Before the outer grip of a C14 plug is moulded, its wiring has to be fixed and covered. Your piece does that; 200,000 a year.

Datum: the plug's mouth x = 0, on its axis, z toward earth.

- Ahead: the rigid skirt's floor ends at x = 20. From there to x = 22 its neck is hollow, 19.6 x 10.4 mm, with 2.5 mm bevels on the earth side.
- Above: the skirt's latch tray, 14 mm wide, lies over z = 5 as far as x = 31.3.
- Pins at y ±7, z −2 and y 0, z +2, with 3.2 mm crimp barrels to x = 25.5.
- Three PVC cores, 2.8 mm thick, run from there into a PVC jacket, 8.2 mm thick, that begins at x = 35.
- Outside: the soft PVC grip, 27.5 x 19.5 mm, narrowing to 16.6 x 16.4 mm between x = 34 and 41.5. It should lock on your piece.

The wiring must not shift under the grip's moulding pressure. Mains voltage, V0.

PVC is the natural choice, as it fuses with the cores, the jacket and the grip that follows. It is moulded over the crimped pins with the skirt and cable laid in the tool.

The section carries on from the skirt's hollow neck, 19.6 x 10.4 mm, so the melt fills the neck and seals round the barrels. It keeps that size past the crimps to x = 34, then narrows to 11.5 mm wide at x = 39. The last 4 mm close round the jacket, so the second shot meets no loose core.

Three dents, 2.9 mm wide and 6 mm long, lie beside the cores: two on the earth side at y ±8.5, one below in the middle. They thin the section beside the barrels, and the grip flows into them and is keyed. The sides lean by 1° so that the piece leaves a two-part mould.

The model, in CadQuery:

```python
"""Inner mould."""

import math
import cadquery as cq

DRAFT, LEAN, PLAY = 0.5, 1, 0.1
POLE_Y, POLE_Z = 7, 2  # line and neutral 14 apart, earth 4 off
POLES = {"line": (-POLE_Y, -POLE_Z), "neutral": (POLE_Y, -POLE_Z), "earth": (0, POLE_Z)}
CABLE_D = 8.2
CORE_D = 2.8
LAY_R = 1.8
PLUG_H = 19.5
SKIRT_L = 18.5
LATCH_W = 10
SLIT = 1
PANEL_END = 31.3
TRAY_Z = 5
FLOOR_END = 20
SPIGOT_W = 19.6
SPIGOT_H = 10.4
SPIGOT_BEVEL = 2.5
SPIGOT_R = 1.5
COLLAR_X, COLLAR_L = 18, 1
CRIMP_D, CRIMP_END, CRIMP_BORE, CRIMP_LEAD, SQUEEZE_X, SQUEEZE_END, SQUEEZE_BORE = 3.2, 25.5, 1.9, 0.25, 22.6, 24.6, 1.25
INNER_END, INNER_TIP, PLUG_JACKET_X = 39, 11.5, 35
DENT_X, DENT_END, DENT_W, DENT_Y, DENT_FLOOR = 23.5, 29.5, 2.9, 8.5, 1.2
DOME_X = 34
SLEEVE_END = 59


def mirrored(half):
    return [*half, *[(-y, z) for y, z in reversed(half)]]


def keyed(w, h, bevel, r, lean=0):
    """The IEC outline across the axis, bevelled on the earth side; its sides may lean in from z = 0."""
    slope = math.tan(math.radians(lean))
    half = [(w / 2 - slope * h / 2, -h / 2), (w / 2, 0), (w / 2 - slope * (h / 2 - bevel), h / 2 - bevel), (w / 2 - bevel, h / 2)]
    points = mirrored(half)
    return cq.Sketch().polygon([*points, points[0]]).vertices().fillet(r)


def block(x0, x1, w, z0, z1, y=0, draft=DRAFT):
    """A block that has its sizes at z0 and narrows toward z1."""
    narrowing = 2 * abs(z1 - z0) * math.tan(math.radians(draft))
    return (
        cq.Workplane("XY", origin=((x0 + x1) / 2, y, z0))
        .rect(x1 - x0, w)
        .workplane(offset=z1 - z0)
        .rect(x1 - x0 - narrowing, w - narrowing)
        .loft()
    )


def seat(pole):
    """Where a core lies in the jacket, across the axis."""
    angle = math.radians({"earth": 90, "line": 210, "neutral": 330}[pole])
    return LAY_R * math.cos(angle), LAY_R * math.sin(angle)


def fan_out(x0, start, x1, end):
    """A core's S-bend from one place across the axis at x0 to another at x1."""
    middle = (x0 + x1) / 2
    return cq.Workplane("XY").bezier([(x0, *start), (middle, *start), (middle, *end), (x1, *end)])


def make_barrel():
    """A pin's barrel, filled by its conductor; the crimp closes its bore to 1.25 mm across, or 1.23 mm2."""
    shut = math.sqrt(CRIMP_D ** 2 - CRIMP_BORE ** 2 + SQUEEZE_BORE ** 2)
    collar = COLLAR_X + COLLAR_L
    return (
        cq.Workplane("XY")
        .polyline([
            (collar, 0),
            (collar, CRIMP_D / 2),
            (SQUEEZE_X - CRIMP_LEAD, CRIMP_D / 2),
            (SQUEEZE_X, shut / 2),
            (SQUEEZE_END, shut / 2),
            (SQUEEZE_END + CRIMP_LEAD, CRIMP_D / 2),
            (CRIMP_END, CRIMP_D / 2),
            (CRIMP_END, 0),
        ])
        .close()
        .revolve(360, (0, 0), (1, 0))
    )


def tray():
    """It carries the latch arm's root behind the outlet's face, and keeps the plug body's melt from the arm."""
    return block(SKIRT_L - PLAY, PANEL_END, LATCH_W + 4 * SLIT, TRAY_Z, PLUG_H / 2)


def inner_form():
    spigot = keyed(SPIGOT_W, SPIGOT_H, SPIGOT_BEVEL, SPIGOT_R, LEAN)
    tip = keyed(INNER_TIP, SPIGOT_H, SPIGOT_BEVEL, SPIGOT_R, LEAN)
    form = (
        cq.Workplane("YZ", origin=(FLOOR_END, 0, 0))
        .placeSketch(
            spigot,
            spigot.moved(cq.Location(cq.Vector(0, 0, DOME_X - FLOOR_END))),
            tip.moved(cq.Location(cq.Vector(0, 0, INNER_END - FLOOR_END))),
        )
        .loft(ruled=True)
    )
    for y, side in ((DENT_Y, 1), (-DENT_Y, 1), (0, -1)):  # dents beside the cores, in which the plug body is keyed
        form = form.cut(block(DENT_X, DENT_END, DENT_W, side * DENT_FLOOR, side * SPIGOT_H, y, -LEAN))
    return form


def plug_wiring():
    """Barrels, cores and jacket, as they lie in the plug's moulds."""
    wiring = cq.Workplane("YZ", origin=(PLUG_JACKET_X, 0, 0)).circle(CABLE_D / 2).extrude(SLEEVE_END - PLUG_JACKET_X)
    barrel = make_barrel()
    for pole, (y, z) in POLES.items():
        core = (
            cq.Workplane("YZ", origin=(CRIMP_END, y, z))
            .circle(CORE_D / 2)
            .sweep(fan_out(CRIMP_END, (y, z), PLUG_JACKET_X + 1, seat(pole)))
        )
        wiring = wiring.union(barrel.translate((0, y, z))).union(core)
    return wiring


result = inner_form().cut(plug_wiring()).cut(tray())
```
